On the end of a piston rod, this piece pushes and pulls two gripper jaws by their hardened noses, which are 7 mm round and 22 mm wide. Measured from the rod's shoulder, the noses' centres lie 6.5 mm up and between 9.5 and 10.1 mm each side of the axis, moving in and out as the jaws swing; one nose alone may take 1,552 N. The rod has a 7.95 mm pilot, 1.5 mm high, and an M5 thread; with the rod drawn back, a fixed hub lies 0.5 mm below the shoulder and a cover 26.5 mm above it, the stroke is 12.7 mm, and the well around is 28 mm wide. It runs in grease, and 500 are made each year.

A turned groove serves both noses at once and does not care how the rod turns. It is 7.1 mm wide, for 0.1 mm of backlash, and its neck is 11 mm across, 0.5 mm clear of the noses at their closest.

The flanges are 26 mm across, 1 mm clear of the well, and touch each nose over at least 15 mm. With the whole force on one nose the contact pressure is 0.418 × √(1,552 × 210,000 / (15 × 3.5)) ≈ 1,040 MPa, so the spool is 42CrMo4, hardened, with the groove ground.

At 13 mm high it stays 0.8 mm below the cover at full stroke. That leaves no room for a screw head, so an M5 countersunk screw holds it. Its cone ends within the upper flange and the 2 mm deep pilot seat within the lower one, so neither thins the neck. A 1.5 mm fillet eases the groove's root.

The part in OpenSCAD (millimetres):

```openscad
// Drive spool.

$fn = 96;

EDGE = 0.4;  // broken edge
LEAD = 0.5;  // room left beyond the pilot's end in its seat
CLEAR = 5.5;  // ISO 273 clearance hole, M5
SINK = 11.2;  // head of an ISO 10642 screw, M5
NOSE_D = 7;
SPOOL_D = 26;
SPOOL_NECK_D = 11;
SPOOL_FLANGE = 3;
BACKLASH = 0.1;
SPOOL_ROOT_R = 1.5;
SPOOL_GROOVE = NOSE_D + BACKLASH;
SPOOL_H = NOSE_D + 2 * SPOOL_FLANGE;
PILOT_D = 8;
PILOT_H = 1.5;
PILOT_SEAT_H = PILOT_H + LEAD;
EPS = 0.01;

module blank() {
    r = SPOOL_D / 2;
    polygon([
        [0, 0], [r - EDGE, 0], [r, EDGE],
        [r, SPOOL_H - EDGE], [r - EDGE, SPOOL_H], [0, SPOOL_H]
    ]);
}

module waist() {
    r = SPOOL_D / 2;
    g = SPOOL_GROOVE / 2;

    translate([SPOOL_NECK_D / 2, SPOOL_H / 2 - g])
        offset(r = SPOOL_ROOT_R) offset(delta = -SPOOL_ROOT_R)
            square([SPOOL_D, SPOOL_GROOVE]);

    // chamfered mouth
    translate([0, SPOOL_H / 2])
        polygon([
            [r - EDGE, -g], [r + EPS, -g - EDGE - EPS],
            [r + EPS, g + EDGE + EPS], [r - EDGE, g]
        ]);
}

module screw_hole() {
    translate([0, 0, -EPS])
        cylinder(h = SPOOL_H + 2 * EPS, d = CLEAR);
    translate([0, 0, SPOOL_H - SINK / 2])
        cylinder(h = SINK / 2 + EPS, r1 = 0, r2 = SINK / 2 + EPS);
}

module pilot_seat() {
    translate([0, 0, -EPS]) {
        cylinder(h = PILOT_SEAT_H + EPS, d = PILOT_D);
        cylinder(h = EDGE + EPS, r1 = PILOT_D / 2 + EDGE + EPS, r2 = PILOT_D / 2);
    }
}

difference() {
    rotate_extrude()
        difference() {
            blank();
            waist();
        }
    screw_hole();
    pilot_seat();
}
```
